This housing joins a signal tower's lights to their pole and holds the wiring. Depths count down from the lowest light's joint plane.

- Pole: 25 mm outside, 19 mm inside, ending at 29 mm on a 22.4 × 1.5 mm washer with a 16 mm bore.
- Cover: 61.4 mm skirt with a 60 × 2 O-ring at 4.5 mm. Four 2.9 mm tapping screws on a 48 mm circle at 25, 115, 205 and 295°; seats at 14 mm, but 9 mm at 115°.
- Two upright terminal boards, 1.6 mm thick, in the plane through 0 and 180°: 7 to 27.5 mm from the axis, lower edges at 24.5 mm. Each carries a block 11.9 mm wide, centred 17 mm out.
- Cable: up to 10 mm, on the axis, needing strain relief.
- Lowest light: a 72 mm collar with its lower edge in the joint plane, clear of this housing's rim. It goes on with its mark at 120° and locks with it at 90°; the housing shows both places.

A 100 N push acts 196 mm above the plane. IP66, -30 to +60 °C, 20,000 a year.

At the mouth of the pole's socket, 56 mm down, the push makes 100 N × 252 mm = 25 N·m. The socket is therefore 27 mm deep, and twelve ribs tie it to the cup. Each screw boss has a 3 mm web to the wall.

The part is moulded in black PC with a straight pull, and a pocket round the socket keeps the flare from becoming a solid lump.

The cover's O-ring runs in a 64.4 mm bore. That leaves a 1.5 mm gap for a 2 mm cord, about 24% of squeeze after stretch, with a ledge below it. The washer's recess is 1.2 mm deep, and the pole stops on the shoulder round it.

Four forks with slots 2 mm wide at the mouth and 12 mm deep take the boards from above, one on each side of each block. A funnel leads the cable from 16 mm into a 13 mm hole. Beside it stands a post 7 mm wide, to which the installer ties the sheath.

The model, in FreeCAD:

```python
"""Base."""

import math

import FreeCAD as App
import Part
from FreeCAD import Vector

JOINT_Z = 133
TWIST = 30  # degrees to lock
PLAY = 0.2
MARK_ANGLE, MARK_W, MARK_H = 90, 2, 0.4  # a collar's mark goes on over the long mark below and locks at the short one
RIM_GAP = 0.2  # under each collar
SEAL_CORD = 2.5
SEAL_LEAD = 1.8
LAND_HALF, LAND_DRAFT = 0.6 * SEAL_CORD, 0.03  # from an O-ring's middle to each end of its land, which has no parting line
BOARD_T = 1.6
FIT = 0.15
TERMINAL_Z, TERMINAL_X = -24.5, 27.5  # lower and outer edge of a terminal board; one stands on each side of the cable
BLOCK = (11.9, 14.4, 13.5)
BLOCK_X = 17
BASE_R, CUP_H, FLARE_H, NECK_H, NECK_R, WALL = 35, 25.5, 33, 56, 15, 2.5
COVER_SEAL_Z = -4.5
COVER_BORE_R = 32.2
CUP_BORE_R = 31.3
SCREW_R = 24
SCREW_ANGLE = 25
BOSS_TOPS = (-14, -9, -14, -14)
PILOT_D = 2.3
BOSS_D = 6.5
WEB_T = 3
SCREW_PLACES = [(SCREW_ANGLE + 90 * k, top) for k, top in enumerate(BOSS_TOPS)]
FORK_W, FORK_L, FORK_H = 2.4, 6.6, 12
SOCKET_RIBS, SOCKET_RIB_T = 12, 2  # they carry a push on the tower from the cup into the pole
POST_W, POST_TOP, TIE_Z = 7, -12, -19  # the installer's tie draws the sheath against this post
POLE_D = 25
POLE_L = 100
POLE_Z = 4
SOCKET_R = POLE_D / 2 + 0.15  # leaves a line of polyurethane adhesive
GLAND_OUT = 11.4
SQUEEZED = 1.2
LINER_D = 18
LINER_WALL = 1
BASE_HOLE_R = 6.5
WASHER_BORE = LINER_D - 2 * LINER_WALL
RIB_T = 1.6

ORIGIN, AXIS = Vector(0, 0, 0), Vector(0, 0, 1)


def corner(points, k):
    """Unit vectors from a polygon's corner to the last one, to the next one and midway, and half the angle between."""
    to_last = (points[k - 1] - points[k]).normalize()
    to_next = (points[(k + 1) % len(points)] - points[k]).normalize()
    return to_last, to_next, (to_last + to_next).normalize(), to_last.getAngle(to_next) / 2


def turned(*corners):
    """A body of revolution from its corners: (r, z), or (r, z, fillet radius)."""
    points = [Vector(c[0], 0, c[1]) for c in corners]
    runs = []
    for k, point in enumerate(points):
        if len(corners[k]) == 3:
            radius = corners[k][2]
            to_last, to_next, inward, half = corner(points, k)
            reach = radius / math.tan(half)
            depth = radius / math.sin(half) - radius
            runs.append([point + to_last * reach, point + inward * depth, point + to_next * reach])
        else:
            runs.append([point])
    edges = []
    for k, run in enumerate(runs):
        edges.append(Part.LineSegment(runs[k - 1][-1], run[0]).toShape())
        if len(run) == 3:
            edges.append(Part.Arc(*run).toShape())
    return Part.Face(Part.Wire(edges)).revolve(ORIGIN, AXIS, 360)


def drafted(points, height, draft):
    """A prism on a convex polygon, up or down from it, that narrows by the draft angle."""
    inset = abs(height) * math.tan(math.radians(draft))
    ends = []
    for k, point in enumerate(points):
        _, _, inward, half = corner(points, k)
        ends.append(point + inward * (inset / math.sin(half)) + Vector(0, 0, height))
    outlines = [points, ends]
    for k in range(len(points)):
        outlines.append([points[k - 1], points[k], ends[k], ends[k - 1]])
    faces = [Part.Face(Part.makePolygon(outline + outline[:1])) for outline in outlines]
    return Part.Solid(Part.Shell(faces))


def block(x, y, z, width, depth, height):
    """A drafted block, centred on x and y, up or down from z."""
    dx, dy = width / 2, depth / 2
    points = [Vector(x - dx, y - dy, z), Vector(x + dx, y - dy, z), Vector(x + dx, y + dy, z), Vector(x - dx, y + dy, z)]
    return drafted(points, height, 0.6)


def mark(radius, angle, top, length):
    """A raised line on a wall, from top downward."""
    points = [
        Vector(radius + MARK_H, 0, top),
        Vector(radius - MARK_H, MARK_W, top),
        Vector(radius - MARK_H, -MARK_W, top),
    ]
    return drafted(points, -length, 0.8).rotated(ORIGIN, AXIS, angle)


def twist_marks(radius):
    """Under a collar: a long mark where its own goes on, and a short one where it locks."""
    return [mark(radius, MARK_ANGLE + TWIST, -RIM_GAP, 6), mark(radius, MARK_ANGLE, -RIM_GAP, 3)]


POLE_END = POLE_Z + POLE_L - JOINT_Z
SOCKET_END = POLE_END + SQUEEZED  # floor of the washer's recess


def base_room():
    """The inside of the base: seal bore, ledge, floor, and the pocket round the pole's socket, less ribs, forks, tie post and bosses."""
    top, ledge, sleeve, pocket = -RIM_GAP, COVER_SEAL_Z - LAND_HALF, SOCKET_R + 1.7, -FLARE_H - 2
    room = turned(
        (0, top), (COVER_BORE_R + 0.6, top), (COVER_BORE_R + LAND_DRAFT, top - 1.2 * SEAL_LEAD), (COVER_BORE_R - LAND_DRAFT, ledge, 0.3),
        (CUP_BORE_R, ledge), (CUP_BORE_R - 0.18, 1.7 - CUP_H, 1), (sleeve + 5.2, 4.4 - FLARE_H, 18),
        (sleeve + 1.4, pocket), (sleeve + 0.1, pocket), (sleeve, SOCKET_END + WALL, 1), (0, SOCKET_END + WALL),
    )

    # ribs round the socket, one on each side of every boss
    rib = block((SOCKET_R + BASE_R) / 2, 0, pocket, BASE_R - SOCKET_R, SOCKET_RIB_T, SOCKET_END + WALL - 1.5 - pocket)
    for k in range(SOCKET_RIBS):
        room = room.cut(rib.rotated(ORIGIN, AXIS, SCREW_ANGLE + (k + 0.5) * 360 / SOCKET_RIBS))

    # forks for the terminal boards, one on each side of a block
    fork_x = (BLOCK[0] + FORK_W + 2 * FIT) / 2
    for x in (-BLOCK_X, BLOCK_X):
        for dx in (-fork_x, fork_x):
            room = room.cut(block(x + dx, 0, pocket, FORK_W, FORK_L, TERMINAL_Z + FORK_H - pocket))
    boards = block(0, 0, TERMINAL_Z + FORK_H, 2 * TERMINAL_X, BOARD_T + 2 * PLAY, -FORK_H)
    room = room.fuse(boards)

    for width, depth, height in ((POST_W, WALL + 0.3, POST_TOP), (RIB_T + 0.3, 2 * WALL + 1, TIE_Z)):  # the tie post, and behind it the tie's seat
        room = room.cut(block(0, BASE_HOLE_R + depth / 2, pocket, width, depth, height - pocket))

    for angle, seat in SCREW_PLACES:  # screw bosses
        boss = turned(
            (0, pocket), (BOSS_D / 2 + 0.15, pocket), (BOSS_D / 2 - 0.1, seat),
            (PILOT_D / 2 + 0.08, seat), (PILOT_D / 2 - 0.08, -CUP_H - 1), (0, -CUP_H - 1),
        )
        web = block(PILOT_D + BOSS_D / 2, 0, pocket, BOSS_D, WEB_T, seat - 0.5 - pocket)  # a web ties it to the wall
        for tool in (boss, web):
            room = room.cut(tool.translated(Vector(SCREW_R, 0, 0)).rotated(ORIGIN, AXIS, angle))
    return room


base = turned(
    (BASE_HOLE_R, -RIM_GAP), (BASE_HOLE_R, SOCKET_END + WALL - 0.5), (WASHER_BORE / 2, SOCKET_END), (GLAND_OUT, SOCKET_END), (GLAND_OUT, POLE_END), (SOCKET_R, POLE_END),
    (SOCKET_R + 0.25, -NECK_H), (NECK_R, -NECK_H, 1.5), (NECK_R + 0.3, -FLARE_H, 18), (BASE_R - 0.3, -CUP_H, 2), (BASE_R, -RIM_GAP),
)
for line in twist_marks(BASE_R):
    base = base.fuse(line)

result = base.cut(base_room()).removeSplitter()
Part.show(result)
```
